- Ties two neighbouring arms of a multirotor together, so that neither swings sideways.
- Each end goes into a fork's socket, bored 32.2 and 36 deep. The socket floors face each other 595.9 mm apart, and each fork turns on a pin 24 mm beyond its floor.
- An M3 peg enters each socket 20 mm from its floor, both from above.
- Load: 1.1 kN, pull or push, when someone shoves an arm's end with 300 N.
- It lives outdoors and must not work loose.
- Every gram is flown; 240 are needed a year.

A straight pull or push between two pins needs only a tube, and the sockets ask for 32 mm outside. What I choose is the wall.

At 1.5 mm the tube has 144 mm² of metal, so 1.1 kN is 8 MPa. Buckling is no concern either: over about 644 mm between the pins, 6061-T6 at this size holds some 27 kN. A thicker wall would only add weight.

It is sawn to 595 mm. That leaves 0.9 mm in all between the socket floors, so the tube never forces the forks apart. One 3.4 mm hole near each end, through the top wall only, lets the M3 peg hold the fork at the right angle while the epoxy sets. Anodising protects it outdoors.

CAD program (OpenSCAD, mm):

```openscad
// Ring brace; it runs along z from one socket's floor, and +x is up on the multirotor.

$fn = 96;

ARMS = 8;
SECTOR = 360 / ARMS;
ARM_D = 80;
CLEAR = 3.4;  // for M3
FOLD_R = 1112;
FOLD_L = 110;
STAY_D = 32;
STAY_WALL = 1.5;
COLLAR_L = 22;
ARM_COLLAR_WALL = 5;
LUG_REACH = 17;
COLLAR_R = FOLD_R - FOLD_L - COLLAR_L / 2;
FORK_SEAT = 24;
FORK_PEG = 44;
ARM_LUG = ARM_D / 2 + ARM_COLLAR_WALL + LUG_REACH;
eps = 0.1;

// A hole down from the origin.
module drill(d, depth) {
    translate([0, 0, -depth]) cylinder(d = d, h = depth + eps);
}

// A tube up z; holes are [diameter, z, angle] through one wall.
module tube(d, wall, length, holes = []) {
    difference() {
        linear_extrude(length) difference() {
            circle(d = d);
            circle(d = d - 2 * wall);
        }
        for (hole = holes)
            rotate([0, 0, hole[2]]) translate([d / 2, 0, hole[1]]) rotate([0, 90, 0])
                drill(hole[0], d / 4);
    }
}

// Between the pins in the facing lugs of two neighbouring arms' collars.
span = 2 * (COLLAR_R * sin(SECTOR / 2) - ARM_LUG * cos(SECTOR / 2));

// The cut length of the stay, and its peg holes.
length = floor(span - 2 * FORK_SEAT);
holes = [
    [CLEAR, FORK_PEG - FORK_SEAT, 0],
    [CLEAR, span - FORK_PEG - FORK_SEAT, 0]
];

tube(STAY_D, STAY_WALL, length, holes);
```
